This links a model outboard to its bracket: it tilts in the bracket, and the outboard steers about it. One a year, in spray.

From the tilt axis: the bracket's fork is 12 mm wide, with an M3 screw. A sleeve presses on the port side with 60 N, and friction against the starboard cheek must hold the tilt. A stop lies 5.5 mm below the axis, 2.5 to 5.5 mm aft; the 60 degree stop meets a face 5.2 mm forward.

The steering axis is 19 mm aft. There the outboard has a slot 6 mm high, its floor 2 mm above the tilt axis, and its corners swing at 11.1 mm radius. In the slot, hold a servo horn (7 mm hub, arm 3.6 mm wide and 6 mm long, top 3.8 mm above the floor) and, above it, a pin with a 3.6 mm spigot, 1.7 mm long. Two leads pass forward: a loose pair of 0.9 mm wires, and three 1 mm wires with their plug already on. A knock puts 14 N on the outboard 55 mm below the slot's floor.

The knock bends the tongue that reaches into the slot. The tongue is 5.2 mm thick, with 0.4 mm free above and below, and 6.4 mm wide at its root. There 14 N x 58 mm / 28.8 mm³ gives 28 MPa, about 0.6 of PA12's strength. It is sintered lying on its side, so that the tongue bends along its layers.

Toward the steering axis the tongue widens to 9.6 mm round the horn's pocket, which has 0.2 mm of play for epoxy. A hole above takes the pin's spigot.

The block in the fork is 11 mm wide, with a round pad 0.5 mm proud on the starboard side, so friction acts on a known ring. Its back face stands 7 mm behind the axis; the outboard's corners pass 0.9 mm away. A heel below meets the lower stop.

The loose pair runs through a closed duct to starboard. The other lead has its plug on and could not be threaded, so the port side has an open groove, which the bracket's cheek covers in part.

CAD program (build123d, mm):

```python
"""Pivot head. Tilts in the bracket. Its tongue reaches into the cowl's slot and holds the servo horn and the steering pin.
The motor pair passes through a duct; the servo's lead, plug and all, is laid into a groove that the port cheek covers in part.
The tongue bears 14 N at the pod within 0.6 of its strength."""

from build123d import *

PLAY = 0.2
PIVOT_Z = 91
CHEEK_R = 5.5
FORK_Y = 6
PIVOT_HOLE = 3.2
HEAD_Y, HEAD_AFT, HEAD_FRONT, HEAD_TOP, KNUCKLE_R = 5.5, 7, 5.2, 12, 4.9
TONGUE_R, TONGUE_Y, TONGUE_WAIST = 4.8, 3.2, 6.5  # full width as far as the horn reaches
PIN_SPIGOT = 3.6
DUCT_Y, DUCT_W, DUCT_H, DUCT_MOUTH = 3.95, 1.5, 3.8, 2.6  # the wires slide 5 in them as it steers
STEER_AFT = 19
SLOT_Z = 93
SLOT_H = 6
SLOT_GAP = 0.4
COWL_EDGE = 2
HORN_D, HORN_L, HORN_W, HORN_TOP = 7, 6, 3.6, 3.8  # arm cut to a stub
UP = (Align.CENTER, Align.CENTER, Align.MIN)


def horn_outline(plane, play=0):
    with BuildSketch(plane) as outline:
        Circle(HORN_D / 2 + play)
        with Locations((HORN_L / 2, 0)):
            Rectangle(HORN_L + 2 * play, HORN_W + 2 * play)
    return outline.sketch


slot = Plane((-STEER_AFT, 0, SLOT_Z - PIVOT_Z))
pocket = horn_outline(slot, PLAY)
inner, outer = DUCT_Y - DUCT_W / 2, DUCT_Y + DUCT_W / 2
with BuildPart() as part:
    with Locations((-HEAD_AFT, 0, 0)):
        Box(HEAD_AFT + HEAD_FRONT, 2 * HEAD_Y, HEAD_TOP, align=(Align.MIN, Align.CENTER, Align.MIN))
    chamfer(part.faces().sort_by(Axis.Z)[-1].edges(), COWL_EDGE)
    with BuildSketch(Plane.XZ):
        Circle(KNUCKLE_R)
        Polygon((-HEAD_AFT, 0), (-HEAD_AFT, -CHEEK_R), (-2.5, -CHEEK_R), (0, 0), align=None)
    extrude(amount=HEAD_Y, both=True)
    with Locations(Location((0, -HEAD_Y, 0), (90, 0, 0))):
        Cone(KNUCKLE_R - PLAY, KNUCKLE_R - PLAY - FORK_Y + HEAD_Y, FORK_Y - HEAD_Y, align=UP)  # the friction pad
        Hole(PIVOT_HOLE / 2)
    with BuildSketch(slot.offset(SLOT_GAP)):
        Circle(TONGUE_R)
        flank = [(0, TONGUE_R), (TONGUE_WAIST, TONGUE_R), (STEER_AFT - HEAD_AFT, TONGUE_Y)]
        Polygon(*((x, -y) for x, y in flank), *reversed(flank), align=None)
    extrude(amount=SLOT_H - 2 * SLOT_GAP)
    extrude(pocket, HORN_TOP, mode=Mode.SUBTRACT)
    with Locations(slot.offset(SLOT_H - SLOT_GAP)):
        CounterSinkHole(PIN_SPIGOT / 2 + PLAY, PIN_SPIGOT / 2 + 2 * PLAY, SLOT_H, 90)
    with BuildSketch(Plane.XY.offset(SLOT_Z + SLOT_H / 2 - PIVOT_Z)):
        wedge = [(-HEAD_AFT, inner), (-4, inner), (0, 0), (-4, -inner), (-HEAD_AFT, -inner)]
        Polygon(*wedge, (-HEAD_AFT, -outer), (0, -outer), (HEAD_FRONT, -DUCT_MOUTH), (HEAD_FRONT, HEAD_Y), (-HEAD_AFT, HEAD_Y), align=None)
    extrude(amount=DUCT_H / 2, both=True, mode=Mode.SUBTRACT)

result = part.part
```
